In a tool-change spindle, two air pistons push on a drawbar to free the tool. They share one rod, which is the part wanted here. Heights are above the drawbar's end at its highest.

- Rest 1 mm clear of the drawbar, which turns; then move down 6 mm and push with up to 3.2 kN, 200 times a day.
- The drawbar's end is flat, 16 mm across, with a 2.5 mm bore. Blow air into that bore to clean the tool socket.
- Both pistons are 10 mm thick with an M12 x 1 thread right through. At rest their undersides are at 16 and 44.5 mm.
- Between them is a fixed wall, from 28 to 37.5 mm, with a 14.1 mm bore. Its O-ring, 14 x 2, sits in a groove from 31.4 to 34.1 mm.
- Air at 5 to 6 bar arrives above the upper piston. Lead it to the space between the lower piston and the wall.
- Make 1,500 a year.

This rod is a pusher, an air pipe and a sealing surface in one. It is turned from stainless steel 420, which can be hardened for the daily blows on the drawbar, and ground where the O-ring runs.

The 14 mm middle is 18.5 mm long. Its two shoulders set the distance between the pistons, which screw on from either end. The tip is 9 mm, thinner than the thread's core, so the lower piston slides over it. At 3.2 kN it presses on the drawbar with 3,200 / 45.4 = 70 MPa.

A 4 mm bore brings air down from the top. A 2.5 mm cross hole, open on both sides, feeds the lower stage. It ends 1.85 mm below the O-ring's groove at rest and moves away from it in use.

The bore closes to a 1 mm jet at the tip. The jet has 0.8 mm² against 9.8 for the cross hole's two mouths, so blowing takes little from the lower piston.

The model, in FreeCAD:

```python
"""Push rod. Its bore feeds the lower stage, and the jet in its tip blows through the drawbar.
Z = 0 is the rod's tip, which at rest is 1 mm above the drawbar's end: add 1 for the brief's heights."""

import FreeCAD as App
import Part
from FreeCAD import Vector

FRONT_T = 8
COLLAR_H = 34.5
CYLINDER_H = 52
EDGE = 0.5
NECK = 2
JACKET_L = 136
HOUSING_L = 43
REAR_FLANGE = 8
COLLAR_LAP = 3
SHAFT_L = 208
RELIEF_DEPTH = 0.7
STACK_SEAT = 94
BUSH_L = 6
TARGET_T = 3
TARGET_GAP = 7.5
DRAW_NUT_HEAD = 4
STACK_L = 97
DRAW_STROKE = 5
REGISTER = 1.5
COVER_SPIGOT = 5.5
COVER_BOSS = 0.5
PISTON_T = 10
REST_GAP = 1
ROD_D = 14
ROD_THREAD = 12
ROD_TIP_D = 9
JET_D = 1
JET_L = 4
FEED_D = 2.5
FEED_AT = 2.3
LINE_D = 4
Z_NOSE, Z_FRONT = 4, 10
Z_HOUSING = Z_FRONT + FRONT_T
Z_JACKET = Z_HOUSING + HOUSING_L
Z_FLANGE = Z_JACKET + JACKET_L
Z_DECK = Z_FLANGE + REAR_FLANGE
Z_COLLAR = Z_DECK - COLLAR_LAP
Z_FLOOR = Z_COLLAR + COLLAR_H
Z_CYLINDER = Z_FLOOR - REGISTER
Z_COVER = Z_CYLINDER + CYLINDER_H
Z_STACK = Z_NOSE + STACK_SEAT + BUSH_L
Z_DRAW_NUT = Z_STACK + STACK_L
Z_TARGET = Z_NOSE + SHAFT_L + TARGET_GAP
STROKE = REST_GAP + DRAW_STROKE
Z_PISTONS = (Z_FLOOR + STROKE, Z_COVER - COVER_SPIGOT - COVER_BOSS - PISTON_T)
DRAW_NUT_L = Z_TARGET + TARGET_T + DRAW_NUT_HEAD - Z_DRAW_NUT
Z_ROD = Z_DRAW_NUT + DRAW_NUT_L + REST_GAP
ROD_SHOULDERS = (Z_PISTONS[0] + PISTON_T - Z_ROD, Z_PISTONS[1] - Z_ROD)
ROD_TIP_L, ROD_L = ROD_SHOULDERS[0] - PISTON_T + EDGE, ROD_SHOULDERS[1] + PISTON_T - EDGE


def revolved(*corners):
    """Revolves a half section of (diameter, z) corners about Z; a third number chamfers its corner."""
    points = []
    for i, (d, z, *size) in enumerate(corners):
        corner = Vector(d / 2, 0, z)
        if size:
            for neighbour in (corners[i - 1], corners[(i + 1) % len(corners)]):
                along = Vector(neighbour[0] / 2, 0, neighbour[1]) - corner
                along.normalize()
                points.append(corner + along * size[0])
        else:
            points.append(corner)
    half = Part.Face(Part.makePolygon(points + points[:1]))
    return half.revolve(Vector(0, 0, 0), Vector(0, 0, 1), 360)


low, high = ROD_SHOULDERS
neck_d = ROD_THREAD - 2 * RELIEF_DEPTH
rod = revolved(
    (JET_D, 0), (ROD_TIP_D, 0, EDGE), (ROD_TIP_D, ROD_TIP_L), (ROD_THREAD, ROD_TIP_L, 0.6),
    (ROD_THREAD, low - NECK), (neck_d, low - NECK), (neck_d, low), (ROD_D, low), (ROD_D, high, 0.3),
    (neck_d, high), (neck_d, high + NECK), (ROD_THREAD, high + NECK), (ROD_THREAD, ROD_L, 0.6),
    (LINE_D, ROD_L), (LINE_D, JET_L), (JET_D, JET_L - 0.9),
)
feed = Part.makeCylinder(FEED_D / 2, 2 * ROD_D, Vector(-ROD_D, 0, low + FEED_AT), Vector(1, 0, 0))

result = rod.cut(feed)
Part.show(result)
```
